- One of two equal sides that carry two shelves in a vacuum oven and lift out with them. 600 a year.
- Room: 305 mm wide and high, 457 deep, lower corners R6. Its floor is heated; in vacuum the shelves get their heat mainly through this part.
- Datum: the room's floor and vertical middle plane; y from the shelves' middle.
- Shelves: 420 mm deep, tops at 35 and 175 mm, each with a side flange whose outer face is 146.5 mm from the middle. The flanges have 3.1 mm holes 12 mm below the tops, at y = -180, 0 and 180.
- Each shelf carries 100 N, half of it on each side.
- The loaded rack must not tip when it is drawn forward.
- Up to 200 °C; bare metal only.

Heat has to climb from the floor to the shelves by conduction, so the side is aluminium, 5052-H32 because it folds well, 2 mm thick. Laser cutting and one bend make an L.

The foot is 140 mm wide and 420 mm long: a large contact face on the hot floor, and the two feet nearly meet in the middle. The upright is 299 mm high. That leaves 6 mm under the roof, so a drawn rack catches there before it can tip, until about 70 mm of it is left inside. From there its rear corners swing clear under the roof, so its weight must be in the hands before it is 350 mm out. Its outer face is 148.5 mm from the middle, 4 mm clear of the wall.

Six 3.1 mm holes at heights of 23 and 163 mm take rivets, which share 100 N at 17 N each. They are countersunk outside, so flush heads do not scrape the wall. The upper corners are rounded to 10 mm.

The part in FreeCAD (millimetres):

```python
"""Rack. One of two sides that lift out with the shelves. Its foot takes the floor's heat; it ends 6 mm under the roof, which keeps a drawn rack from tipping until about 70 mm is left inside."""

import math
import FreeCAD as App
import Part
from FreeCAD import Vector

RACK_W, RACK_L, RACK_H, RACK_T, RACK_R, RACK_FOOT = 297, 420, 299, 2, 10, 140
SHELF_Z = (35, 175)
RIVET_HOLE = 3.1
RIVET_HEAD = 5.4
RIVET_DROP = 12
RIVET_Y = (-180, 0, 180)
X = Vector(1, 0, 0)


def folded(line, t, length, r):
    """Sheet folded square up along a mid-line (foot end, corner, top) with inside radius r, centred on the XZ plane."""
    (foot, _), (x, z), (_, top) = line
    y = -length / 2
    bend = Vector(x - t / 2 - r, y, z + t / 2 + r)

    def around(radius, angle):
        a = math.radians(angle)
        return bend + Vector(radius * math.cos(a), 0, radius * math.sin(a))

    outer = [around(r + t, angle) for angle in (-90, -45, 0)]
    inner = [around(r, angle) for angle in (0, -45, -90)]
    foot_out, foot_in = Vector(foot, y, z - t / 2), Vector(foot, y, z + t / 2)
    top_out, top_in = Vector(x + t / 2, y, top), Vector(x - t / 2, y, top)
    section = Part.Wire([
        Part.LineSegment(foot_out, outer[0]).toShape(),
        Part.Arc(*outer).toShape(),
        Part.LineSegment(outer[2], top_out).toShape(),
        Part.LineSegment(top_out, top_in).toShape(),
        Part.LineSegment(top_in, inner[0]).toShape(),
        Part.Arc(*inner).toShape(),
        Part.LineSegment(inner[2], foot_in).toShape(),
        Part.LineSegment(foot_in, foot_out).toShape(),
    ])
    return Part.Face(section).extrude(Vector(0, length, 0))


RIVETS = [Vector(RACK_W / 2, y, z - RIVET_DROP) for y in RIVET_Y for z in SHELF_Z]
drilled = True

side = (RACK_W - RACK_T) / 2
p = folded([(RACK_W / 2 - RACK_FOOT, RACK_T / 2), (side, RACK_T / 2), (side, RACK_H)], RACK_T, RACK_L, 3)
corners = [e for e in p.Edges
           if abs(e.CenterOfMass.z - RACK_H) < 0.01 and abs(abs(e.CenterOfMass.y) - RACK_L / 2) < 0.01]
p = p.makeFillet(RACK_R, corners)
if drilled:
    for at in RIVETS:
        p = p.cut(Part.makeCylinder(RIVET_HOLE / 2, RACK_T, at, -X))
        p = p.cut(Part.makeCone(RIVET_HEAD / 2, RIVET_HOLE / 2, (RIVET_HEAD - RIVET_HOLE) / 2, at, -X))

result = p
Part.show(result)
```
